The tray is the lower half of a toy's solar panel, 300,000 a year. Datum, in mm: joint with the upper frame z = 0, centre of the cell x = y = 0, x rearward.

- Frame: outline from x −25.6 to 29.3, 35.6 wide. Four pegs, 1.5 x 1.6, point down at (−13, ±15) and (17.4, ±15.1); pressed in by hand, below 45 N. Three notches in its underside, 0.65 deep, take tabs that stand round the cell: one on each side, from x −4.85 to 8.85 and out to y ±14.35, and one behind, y ±3.45 and back to x 17.05.
- Solar cell: 31.4 x 26, underside at z −1.8, on 0.5 thick adhesive pads.
- Two contact springs soldered to the cell: 5 across, axes y ±7.6, z −1.4, from x 16.4 to 25.2, with 1 mm more room behind. Wires come to them from the sides at x 20.8.
- Support arm: 4.4 wide, coming from the front. Its clip, 2.7 in outer radius, needs a 3.2 pivot along y at x 0, z −5, and turns on it through more than 90 degrees.
- It works outdoors in the sun.

The hard spot is the pivot, which lies right under the cell. The pin is 3.2 mm across between shoulders 4.64 apart, which guide the 4.4 arm. A window 7.2 mm long above the pin lets the tool's core form its upper side, and gives the clip room to turn. The clip reaches z −2.3, still 0.5 below the cell.

The rest follows from a straight-opening ABS mould with walls of 1.1 mm. The body is 3.4 deep at the nose and 5.1 behind, where the springs lie. A channel and a groove through the nose let the arm fold in. Two ribs beside the channel carry the pin.

The cell's floor is at z −2.3, cored from below so that it does not sink. Three tabs stand 0.2 mm off the cell and locate it at its sides and rear.

The springs lie in round beds 5.1 mm wide, crossed by a 1.9 mm slot on each side for the wires. The peg sockets are 1.6 mm wide with three crush ribs at 1.4, so they grip evenly in spite of moulding scatter.

CAD program (CadQuery, mm):

```python
"""Panel tray."""

import math
import cadquery as cq

DRAFT = 1
WALL = 1.1
PEG_PLAY, CRUSH, CREST = 0.1, 0.1, 0.02  # clearance and the ribs' interference, both on the diameter, and the width of a rib's crest
SOCKET_LEAD = 0.3
SIDES = (-1, 1)
DOWEL_D = 1.5
SPRING_D = 5
SPRING_WIRE = 0.4
SPRING_TURNS = 21
SPRING_ROOM = 1  # a coil grows by the 0.5 of the bared wire between its turns, and coil and pocket scatter by 0.45
SPRING_BED = SPRING_D / 2 + 0.05
SPRING_L = (SPRING_TURNS + 1) * SPRING_WIRE
ARM_W = 4.4
PIVOT_D = 3.2  # the tray's pin, inside the arm's clip
PANEL_NOSE, PANEL_TAIL, PANEL_W = -25.6, 29.3, 35.6
NOSE_R, NOSE_CORNER, TAIL_R, TAIL_CORNER = 20, 12.5, 28, 9.5
SLOT_X = 20.8
SLOT_W = 1.9
TRAY_SLOT_Y = 5.2
TRAY_NOSE, TRAY_DEEP, TRAY_EDGE, TRAY_DRAFT, RAMP_X0, RAMP_X1 = 3.4, 5.1, 2.4, 5, -12, -2
CELL_L = 31.4
CELL_W = 26
CELL_Z = -1.8
PAD_T = 0.5
FLOOR_Z, PLATFORM_X = CELL_Z - PAD_T, 11  # the floor under the cell, and its rear end
CHANNEL_Y, PIN_Z, PIN_WINDOW = 3.7, -5, 7.2
GROOVE_X, GROOVE_Y, GROOVE_Z = -17, 2.8, -2.6  # the arm's channel runs out through the nose
CELL_SPRING_X, CELL_SPRING_Y, CELL_SPRING_Z = 16.4, 7.6, -1.4
SIDE_TAB_X = 2
SIDE_TAB_L = 13.4
END_TAB_W = 6.6
TAB_H = 0.5
STUDS = [(x, s * y) for s in SIDES for x, y in ((-13, 15), (17.4, 15.1))]  # the frame's pegs
STUD_L = 1.6


def outline(workplane, *corners):
    """A polygon on a workplane; a corner with a third number is rounded to that radius."""
    face = cq.Face.makeFromWires(cq.Wire.makePolygon([cq.Vector(*c[:2]) for c in corners], close=True))
    for corner in corners:
        if len(corner) == 3:
            nearest = cq.selectors.NearestToPointSelector((*corner[:2], 0))
            face = face.fillet2D(corner[2], cq.Workplane(obj=face).vertices(nearest).vals())
    return workplane.newObject([face.outerWire().moved(workplane.plane.location)]).toPending()


def plan(x0, x1, y0, y1, z):
    """A level rectangle at the height z."""
    return cq.Workplane("XY", origin=((x0 + x1) / 2, (y0 + y1) / 2, z)).rect(abs(x1 - x0), abs(y1 - y0))


def drafted(profile, height, taper):
    """A prism on a level profile, with sharp corners; with a negative taper it widens."""
    wire = profile.val()
    growth = -abs(height) * math.tan(math.radians(taper))
    end = wire.offset2D(growth, "intersection")[0].moved(cq.Location((0, 0, height)))
    return cq.Workplane(obj=cq.Solid.makeLoft([wire, end]))


def crush_rib(height=0.3):
    """The section of a crush rib with flanks of 30 degrees; its crest lies on the origin, and its foot toward +x."""
    foot = CREST / 2 + height * math.tan(math.radians(30))
    return cq.Workplane().polyline([(0, -CREST / 2), (height, -foot), (height, foot), (0, CREST / 2)]).close()


def peg_socket(d, depth, lead=SOCKET_LEAD, play=PEG_PLAY):
    """The room of a socket for a round peg of diameter d, from its mouth on z = 0 upward, with three crush ribs that rise behind a lead-in."""
    bore, crest = (d + play) / 2, (d - CRUSH) / 2
    room = cq.Workplane().circle(bore).extrude(depth)
    rib = crush_rib().extrude(depth).translate((crest - CREST / 4, 0, 0))
    for angle in (0, 120, 240):
        room = room.cut(rib.rotate((0, 0, 0), (0, 0, 1), angle))
    core = (
        cq.Workplane("XZ")
        .polyline([(0, 0), (bore + 0.15, 0), (bore, 0.15), (bore, lead - 0.1), (crest, lead), (crest, depth), (0, depth)])
        .close()
        .revolve(360, (0, 0, 0), (0, 1, 0))
    )  # lead-in and crests
    return room.union(core)


def panel_outline(inset=0):
    """The panel's outline: round nose and tail, which run into the straight sides through rounded corners."""
    y = PANEL_W / 2 - inset
    nose = math.asin((PANEL_W / 2 - NOSE_CORNER) / (NOSE_R - NOSE_CORNER))  # half the angle of the nose's arc
    tail = math.asin((PANEL_W / 2 - TAIL_CORNER) / (TAIL_R - TAIL_CORNER))
    side_x0 = PANEL_NOSE + NOSE_R - (NOSE_R - NOSE_CORNER) * math.cos(nose)
    side_x1 = PANEL_TAIL - TAIL_R + (TAIL_R - TAIL_CORNER) * math.cos(tail)
    nose_x, nose_y = PANEL_NOSE + NOSE_R - (NOSE_R - inset) * math.cos(nose), (NOSE_R - inset) * math.sin(nose)
    tail_x, tail_y = PANEL_TAIL - TAIL_R + (TAIL_R - inset) * math.cos(tail), (TAIL_R - inset) * math.sin(tail)
    return (
        cq.Workplane()
        .moveTo(side_x0, -y)
        .lineTo(side_x1, -y)
        .tangentArcPoint((tail_x, -tail_y), relative=False)
        .threePointArc((PANEL_TAIL - inset, 0), (tail_x, tail_y))
        .tangentArcPoint((side_x1, y), relative=False)
        .lineTo(side_x0, y)
        .tangentArcPoint((nose_x, nose_y), relative=False)
        .threePointArc((PANEL_NOSE + inset, 0), (nose_x, -nose_y))
        .tangentArcPoint((side_x0, -y), relative=False)
        .close()
    )


def panel_slots(inner, z0, z1):
    """The two side slots through which the wires reach the springs, widening from z0 to z1."""
    x0, x1, y = SLOT_X - SLOT_W / 2, SLOT_X + SLOT_W / 2, PANEL_W / 2
    slot = outline(
        cq.Workplane("XY", origin=(0, 0, z0)),
        (x0, inner, 0.5), (x1, inner, 0.5), (x1, y - 1.6, 1.2), (x1 + 1.4, y - 0.4),
        (x1 + 1.4, y + 2), (x0 - 1.4, y + 2), (x0 - 1.4, y + 0.6), (x0, y - 0.6, 1.2),
    )
    return drafted(slot, z1 - z0, -DRAFT).mirror("XZ", union=True)


def spring_beds(rise):
    """Round beds for the cell's springs, open upward."""
    return (
        cq.Workplane("YZ", origin=(CELL_SPRING_X - 1.2, CELL_SPRING_Y, CELL_SPRING_Z))
        .moveTo(-SPRING_BED, rise)
        .lineTo(-SPRING_BED, 0)
        .threePointArc((0, -SPRING_BED), (SPRING_BED, 0))
        .lineTo(SPRING_BED, rise)
        .close()
        .extrude(1.2 + SPRING_L + SPRING_ROOM)
        .mirror("XZ", union=True)
    )


def cell_tabs(z0, z1):
    """Three tabs of the tray stand round the cell, in notches of the frame."""
    x, y = CELL_L / 2 + 0.2, CELL_W / 2 + 0.2
    tabs = drafted(plan(x, x + 1, -END_TAB_W / 2, END_TAB_W / 2, z1), z0 - z1, -0.6)
    for s in SIDES:
        tabs = tabs.union(drafted(plan(SIDE_TAB_X - SIDE_TAB_L / 2, SIDE_TAB_X + SIDE_TAB_L / 2, s * y, s * (y + 1), z1), z0 - z1, -0.6))
    return tabs


def hull(inset=0):
    """The tray's body, shallow at the nose and deep behind, or the room inside it."""
    keel = outline(
        cq.Workplane("XZ"),
        (-40, 1), (-40, inset - TRAY_NOSE), (RAMP_X0, inset - TRAY_NOSE, 20),
        (RAMP_X1, inset - TRAY_DEEP, 20), (40, inset - TRAY_DEEP), (40, 1),
    ).extrude(PANEL_W, both=True)
    return (
        drafted(panel_outline(inset), -TRAY_DEEP - 1, TRAY_DRAFT)
        .intersect(keel)
        .faces()
        .filter(lambda f: f.normalAt().z < -0.9)
        .edges()
        .filter(lambda e: abs(e.Center().y) > 1 or not RAMP_X0 - 5 < e.Center().x < RAMP_X1 + 5)
        .fillet(TRAY_EDGE - inset)
    )


def tray_coring():
    """The channel for the arm, and the slots that core the cell's platform from below."""
    roof = FLOOR_Z - WALL
    coring = plan(-14, 9.8, -CHANNEL_Y, CHANNEL_Y, roof).extrude(-3)
    for x0, x1, y0, y1 in ((-14, 5.5, 5.9, 7.9), (-14, 5.5, 9, 12.4), (6.6, 9.8, CHANNEL_Y + 1.1, 12.4)):
        for s in SIDES:
            coring = coring.union(plan(x0, x1, s * y0, s * y1, roof).extrude(-3))
    return coring


def nose_groove(wall=0):
    """The groove for the arm under the tray's nose, or the hump over it."""
    return drafted(plan(PANEL_NOSE - 1, GROOVE_X + wall, -GROOVE_Y - wall, GROOVE_Y + wall, GROOVE_Z + wall), -3, -DRAFT)


def pin_window():
    """The opening over the tray's pin, in which the arm's clip turns."""
    return drafted(plan(-PIN_WINDOW / 2, PIN_WINDOW / 2, -CHANNEL_Y - 0.03, CHANNEL_Y + 0.03, PIN_Z), -PIN_Z, -DRAFT)


def make_panel_tray():
    inside = plan(-CELL_L / 2, PLATFORM_X, -CELL_W / 2 - 1, CELL_W / 2 + 1, FLOOR_Z).extrude(-3)
    inside = inside.union(cell_tabs(-TRAY_DEEP, TAB_H)).union(nose_groove(WALL))
    for x in (SLOT_X - SLOT_W / 2 - 0.55, SLOT_X + SLOT_W / 2 + 0.55):  # walls of the slots, which carry the springs
        inside = inside.union(drafted(plan(x - 0.55, x + 0.55, -PANEL_W / 2, PANEL_W / 2, 0), -TRAY_DEEP, -0.6))
    for s in SIDES:  # walls at the inner ends of the slots, and end stops of the springs
        inside = inside.union(drafted(plan(SLOT_X - 2, SLOT_X + 2, s * (TRAY_SLOT_Y - 1.4), s * (TRAY_SLOT_Y + 0.5), 0), -TRAY_DEEP, -0.6))
        inside = inside.union(drafted(plan(CELL_SPRING_X + SPRING_L + SPRING_ROOM, PANEL_TAIL, s * (CELL_SPRING_Y - 3), s * (CELL_SPRING_Y + 0.4), 0), -TRAY_DEEP, -0.6))
    boss_r = DOWEL_D / 2 + 0.9
    foot_r = boss_r + TRAY_DEEP * math.tan(math.radians(DRAFT))
    for x, y in STUDS:
        boss = cq.Solid.makeCone(foot_r, boss_r, TRAY_DEEP, cq.Vector(x, y, -TRAY_DEEP), cq.Vector(0, 0, 1))
        inside = inside.union(cq.Workplane(obj=boss))
    room = hull(WALL / 2).union(cell_tabs(-1, TAB_H))
    inside = inside.intersect(room)

    tray = hull().cut(hull(WALL)).union(inside).cut(tray_coring()).cut(nose_groove())

    # channel ribs, and the pin that the arm clips on
    rib = [(-20, -TRAY_NOSE + 0.4), (-20, -TRAY_NOSE - 0.1), (-4, PIN_Z - 2.2, 10), (4, PIN_Z - 2.2, 10), (14, -TRAY_DEEP - 1), (26.5, -TRAY_DEEP - 0.5), (26.5, -TRAY_DEEP + 0.6), (PLATFORM_X, -TRAY_DEEP + 0.6), (PLATFORM_X - 0.5, -TRAY_NOSE + 0.4)]
    section = (
        cq.Workplane("YZ")
        .polyline([(CHANNEL_Y - 0.1, 0), (CHANNEL_Y + 1.25, 0), (CHANNEL_Y + 1.1, -8), (CHANNEL_Y + 0.05, -8)])
        .close()
        .extrude(30, both=True)
    )
    ribs = outline(cq.Workplane("XZ"), *rib).extrude(CHANNEL_Y + 2, both=True).intersect(section).mirror("XZ", union=True)
    tray = tray.union(ribs).cut(pin_window())
    shoulder = ARM_W / 2 + 0.12
    pin = (
        cq.Workplane("YZ", origin=(0, 0, PIN_Z))
        .polyline([(-CHANNEL_Y - 0.5, 0), (CHANNEL_Y + 0.5, 0), (CHANNEL_Y + 0.5, 1.9), (shoulder, 1.9), (shoulder, PIVOT_D / 2), (-shoulder, PIVOT_D / 2), (-shoulder, 1.9), (-CHANNEL_Y - 0.5, 1.9)])
        .close()
        .revolve(360, (0, 0, 0), (1, 0, 0))
    )
    tray = tray.union(pin)

    # openings
    tray = tray.cut(spring_beds(2)).cut(panel_slots(TRAY_SLOT_Y, -TRAY_DEEP - 1, 0))
    openings = (
        cq.Workplane()
        .pushPoints([(-11, 0)])
        .slot2D(10, 4.4)
        .pushPoints([(25.4, 0)])
        .circle(1.6)
        .pushPoints([(-9.5, s * 10.7) for s in SIDES])
        .rect(8, 2.4)
        .pushPoints([(7, 0)])
        .circle(1.8)
        .extrude(-TRAY_DEEP - 0.2)
    )
    tray = tray.cut(openings)
    socket = peg_socket(DOWEL_D, STUD_L + 0.3).rotate((0, 0, 0), (1, 0, 0), 180)
    for x, y in STUDS:
        tray = tray.cut(socket.translate((x, y, 0)))
    return tray


result = make_panel_tray()
```
